This part hangs from the side rail of a lifting frame and holds the top of an upright link, which ties that side of the frame to a levelling shaft below. There is one on each side.

The rail is a steel tube, 45 mm high with 6 mm corners. Take its underside and its inner face as datums. The link's upper ball lies 72 mm below the underside. It has a 10 mm bore, is 14 mm wide, and its middle is 19 mm inward from the inner face. A 2 mm washer goes against the ball.

The welded frames are not exact, so the ball's height must be adjustable by 3 mm each way at assembly, with the frame resting on its cylinders. After that it may not slip. The link pulls or pushes with 371 N when a pack lies off centre. Yearly quantity: 80.

Between the rail's face and the ball there are 19 − 7 = 12 mm. With the 2 mm washer that leaves exactly 10 mm, so the lug is a flat strip of 10 mm S235 that lies against the rail and needs no bend. It is laser-cut, 36 x 128 mm, and welded on. Its top reaches 38 mm up the rail and ends on the tube's flat, below the upper corner.

An upright slot, 11 mm wide and 17 mm long, lets an M10 screw move 3 mm up or down. Friction then holds the height: at 0.15, 371 N needs 2.5 kN of clamping, which an M10 screw gives easily.

The link pulls 14 mm beside the lug's middle, so it also bends the strip sideways. Beside the slot 25 mm of width remains, and the stress is 371 × 14 / (25 × 10² / 6) = 12 N/mm².

The part in OpenSCAD (millimetres):

```openscad
// Link lug, upright along z. The origin is the middle of the slot, 72 below the rail's underside,
// and amid the strip's thickness, 5 inward from the rail's inner face.

$fn = 96;

LEVER_T = 10;
LINK_LUG_W = 36;
LINK_LUG_L = 128;
LINK_LUG_END = 18;
LINK_LUG_R = 4;
LINK_SET = 6;
CLEAR_10 = 11;  // M10 clearance hole

module rounded_rectangle(w, l, r) {
    offset(r = r) offset(delta = -r)
        translate([-w / 2, 0]) square([w, l]);
}

module slot(centres, d) {
    hull()
        for (y = [-centres / 2, centres / 2])
            translate([0, y]) circle(d = d);
}

module lug() {
    rotate([90, 0, 0])
        linear_extrude(height = LEVER_T, center = true)
            difference() {
                translate([0, -LINK_LUG_END])
                    rounded_rectangle(LINK_LUG_W, LINK_LUG_L, LINK_LUG_R);
                slot(LINK_SET, CLEAR_10);
            }
}

lug();
```
